The robot's drives and control board sit on an upright aluminium chassis and need a weatherproof lid. Datum: the chassis's middle, on its front face. The contents reach 115 mm to either side and 100 mm up and down; modules stand up to 42 mm high, and cables in the middle up to 75 mm.

The chassis offers ten M4 threads: at x=±134 with y=−75, 0 and 75, and at y=±119 with x=±70. It ends at y=±130. The frame's uprights, 25 mm square tubes centred on x=±160, stand against its front face and leave 295 mm between them; the washers of the chassis's bolts sit on the uprights' fronts, 25 mm off the chassis. A foam gasket is squeezed to 2 mm by spacers at the screws. The lid faces outward, in sun, rain and spray, and the closed case must reach IP54. Service opens it a few times a year. Volume: 60.

A moulded lid of this size would need a costly steel tool for 60 pieces. Vacuum forming needs one simple male or female form, and ASA sheet keeps its colour and toughness in the sun.

The crown is 248 x 218 mm at its foot and 80 mm high. Its inside then stands 79.6 mm off the chassis, clear of the cables. The walls lean 4 degrees for release; at the height of the modules they still leave more than 3 mm beside them. Corners of 25 mm and a 14 mm top edge keep the sheet from thinning too far.

A flat flange, 286 x 256 mm, gives the gasket a 19 mm band all round and stays 4.5 mm from the upright on either side. At 2.4 mm thick it has to span 75 mm between the side screws and 140 mm along the top and bottom, where the seal is to be tested. Ten 4.5 mm holes are drilled in a jig after trimming.

CAD program (CadQuery, mm):

```python
"""Case lid. z = 0 is the flange's underside, 2 mm in front of the chassis's face; z points outward."""

import cadquery as cq

SIDES = (-1, 1)
CLEAR = {3: 3.4, 4: 4.5, 5: 5.5, 6: 6.6, 8: 9}  # clearance holes
LID_FLANGE, LID_BODY, LID_H, LID_T, LID_DRAFT, LID_R, LID_EDGE_R = (286, 256), (248, 218), 80, 2.4, 4, 25, 14
LID_SCREWS = [(s * 134, v) for s in SIDES for v in (-75, 0, 75)] + [(u, s * 119) for s in SIDES for u in (-70, 70)]


def lid_body(inset):
    """The lid's crown, outside or inside."""
    profile = (
        cq.Sketch()
        .rect(LID_BODY[0] - 2 * inset, LID_BODY[1] - 2 * inset)
        .vertices()
        .fillet(LID_R - inset)
    )
    return (
        cq.Workplane("XY", origin=(0, 0, -1))
        .placeSketch(profile)
        .extrude(LID_H + 1 - inset, taper=LID_DRAFT)
        .faces(">Z")
        .edges()
        .fillet(LID_EDGE_R - inset)
    )


def make_case_lid():
    above = cq.Workplane("XY").box(*LID_FLANGE, 2 * LID_H, centered=(True, True, False))
    return (
        cq.Workplane("XY")
        .box(*LID_FLANGE, LID_T, centered=(True, True, False))
        .union(lid_body(0).intersect(above))
        .cut(lid_body(LID_T))
        .pushPoints(LID_SCREWS)
        .circle(CLEAR[4] / 2)
        .extrude(LID_T, combine="cut")
    )


result = make_case_lid()
```
